Please design the lower half of a round box for one wafer, 200,000 a year. Heights are from the table, on the axis.

- Wafer: 100 ± 0.5 mm, face down, lower edge at 8.15. Touch only its outer 2 mm. A loose spring, 99 mm across, presses its rim with 2.6 N.
- Lid: rests on you at 12.2. Its lip, radius 50.2, reaches down to 11.0; its skirt, inner radius 54.1, to 8.5. Turning clockwise locks it by four ramps at 45°, 135°, 225° and 315°, inner radius 52.3. Each climbs in 8° steps from a nose at 9.2 to a notch at 9.5, 1.9 mm clockwise of those angles, with a 10° back. Unlocked, the lid stands 1.7 higher. Each ramp pulls up to 4 N.
- Below: another lid's step, 107.6 across, 0.8 high.

It sees 55 °C and rinses of deionised water and isopropanol.

Isopropanol and the volume point to injection-moulded polypropylene, with 1.4 mm walls. The floor is a 5° cone, so the wafer rests on its edge alone and its centre hangs 4.4 mm clear. A neck with a 101.2 mm bore leaves the largest wafer 0.35 mm a side and clears the lid's lip. Its rim is the lid's stop at 12.2.

Four tabs, 5 mm wide, reach radius 53.3 and overlap the ramps by about 0.9 mm. Each underside has a heel for the notch, a short 8° foot and a lead-in up to 11.3, which catches a nose standing at 10.9. A window under each tab lets the mould open straight. It leaves the neck about 1 mm thick there.

The skirt's 108.2 mm foot drops over the step below. Twelve ribs stiffen the floor. They are 0.8 mm thick, so the seat does not sink, and widen to 1.8 mm near the skirt for ejector pins.

CAD program (CadQuery, mm):

```python
"""Base."""

from math import radians, tan
import cadquery as cq

OUTER_R = 55.5
WALL = 1.4
DRAFT = 1
SHUT_OFF_DRAFT = 3  # steel on steel, in the windows
SHUT_OFF = 0.45  # margin of a window round its tab or ramp
EDGE_R = 0.4
ROOT_R = 0.3
GRIP_R = 0.6
GRIP_PROUD = 0.35
POCKET_R = 50.6  # wafer pocket 100
SHOULDER_Z = 8.2
RIM_Z = 12.2  # the shut lid lies on it
DISH_SLOPE = 5
RIBS = 12
RIB_W = 0.8  # thinner than the wall, so that the seat does not sink
RIB_END_W = 1.8  # outside the neck, where the ejectors push
RIB_END_R = 52.4
RIB_Z = 4.3
LID_Z = 8.5
TOP_T = 1.6
PLAY = 0.3
LOCKS = 4
LOCK_AT = 45
TAB_W = 5
TAB_Z = 11.8  # its top
TAB_NOSE = 0.5  # the underside rises to this nose, which catches a lid that the spring holds up
TAB_FOOT = 1.2
TAB_HEEL = 0.6
OVERLAP = 1
LOCK_Z = 9.5  # where the heel sits in the middle notch
WEDGE = 0.045  # the ramp bears this far into the seated tab
RAMP_SLOPE = 8  # self-locking
NOTCH_SLOPE = 10  # of the crest's back and of the heel
CREST_R = 2


def rise(run, angle):
    """Height that a slope gains over a run."""
    return run * tan(radians(angle))


NECK_R = POCKET_R + WALL
SKIRT_R = OUTER_R - WALL
RAMP_R = NECK_R + PLAY
TAB_R = RAMP_R + OVERLAP
HEEL_Y = TAB_HEEL - TAB_W / 2
HEIGHT = RIM_Z + TOP_T
DISH_Z = SHOULDER_Z - rise(POCKET_R, DISH_SLOPE)


def around(part, count, start=0):
    """Copies of a part, turned about the Z axis."""
    return (
        cq.Workplane("XY")
        .polarArray(0, start, 360, count)
        .eachpoint(lambda loc: part.val().moved(loc))
    )


def at_locks(part):
    """Copies of a part at the places of the locks round the neck."""
    return around(part, LOCKS, LOCK_AT)


def grip_ribs(count, bottom, top):
    """Half-round ribs up the outside of a skirt."""
    return (
        cq.Workplane("XY", origin=(0, 0, bottom))
        .polarArray(OUTER_R + GRIP_PROUD - GRIP_R, 0, 360, count)
        .circle(GRIP_R)
        .extrude(top - bottom, taper=DRAFT)
    )


def rib_bar(start, width):
    """A bar from this radius into the skirt, wider towards its top."""
    length = OUTER_R - WALL / 2 - start
    depth = SHOULDER_Z - WALL / 2 - RIB_Z
    flare = 2 * rise(depth, DRAFT)
    return (
        cq.Workplane("XY", origin=(start + length / 2, 0, RIB_Z))
        .rect(length, width)
        .workplane(offset=depth)
        .rect(length + flare, width + flare)
        .loft()
    )


def tab_window():
    """The room under a tab, open downward through the shoulder; its roof is the tab's heel, foot and lead-in."""
    floor, seat, nose = SHOULDER_Z - WALL - EDGE_R, LOCK_Z - WEDGE, TAB_Z - TAB_NOSE
    heel, toe = (HEEL_Y, seat), (HEEL_Y + TAB_FOOT, seat + rise(TAB_FOOT, RAMP_SLOPE))
    back = (HEEL_Y - TAB_W, seat + rise(TAB_W, NOTCH_SLOPE))
    roof = (
        cq.Sketch()
        .polygon([back, heel, toe, (TAB_W / 2, nose), (TAB_W, nose),
                  (TAB_W, HEIGHT), (HEEL_Y - TAB_W, HEIGHT), back])
        .vertices(cq.selectors.BoxSelector((HEEL_Y - 1, seat - 1, -1), (0, nose, 1)))
        .fillet(CREST_R)
    )
    return (
        cq.Workplane("XY", origin=((NECK_R + TAB_R) / 2, 0, floor))
        .rect(TAB_R - NECK_R + 2 * SHUT_OFF, TAB_W + 2 * SHUT_OFF)
        .extrude(RIM_Z - floor, taper=SHUT_OFF_DRAFT)
        .cut(cq.Workplane("YZ").placeSketch(roof).extrude(OUTER_R))
        .edges(cq.selectors.BoxSelector((0, -TAB_W, seat), (NECK_R, TAB_W, RIM_Z)))
        .fillet(ROOT_R)
    )


under = SHOULDER_Z - WALL
lean = rise(RIM_Z - SHOULDER_Z, DRAFT)

# Dish, neck, shoulder and skirt
section = (
    cq.Sketch()
    .polygon([(0, DISH_Z - WALL), (POCKET_R, under), (SKIRT_R - rise(under, DRAFT), under), (SKIRT_R, 0),
              (OUTER_R, 0), (OUTER_R - rise(SHOULDER_Z, DRAFT), SHOULDER_Z), (NECK_R, SHOULDER_Z),
              (NECK_R - lean, RIM_Z), (POCKET_R + lean, RIM_Z), (POCKET_R, SHOULDER_Z), (0, DISH_Z),
              (0, DISH_Z - WALL)])
    .vertices(cq.selectors.BoxSelector((POCKET_R - 1, under - 1, -1), (OUTER_R, RIM_Z + 1, 1)))
    .fillet(EDGE_R)
)
base = cq.Workplane("XZ").placeSketch(section).revolve(360, (0, 0, 0), (0, 1, 0))

# Ribs, level below, that run out into the dish and widen at the skirt
mid_z = DISH_Z - WALL / 2
below_dish = (
    cq.Workplane("XZ")
    .polyline([(0, 0), (OUTER_R, 0), (OUTER_R, mid_z + rise(OUTER_R, DISH_SLOPE)), (0, mid_z)])
    .close()
    .extrude(RIB_END_W, both=True)
)
rib = rib_bar(0, RIB_W).union(rib_bar(RIB_END_R, RIB_END_W)).intersect(below_dish)
base = base.union(around(rib, RIBS))
base = base.union(grip_ribs(RIBS, 0, SHOULDER_Z - EDGE_R))

# Locking tabs, each over its window
tab_length = TAB_R - NECK_R + WALL / 2
tab = (
    cq.Workplane("XY", origin=(TAB_R - tab_length / 2, 0, LID_Z))
    .placeSketch(cq.Sketch().rect(tab_length, TAB_W).vertices().fillet(EDGE_R))
    .extrude(TAB_Z - LID_Z, taper=DRAFT)
)
base = base.union(at_locks(tab)).cut(at_locks(tab_window()))

result = base
```
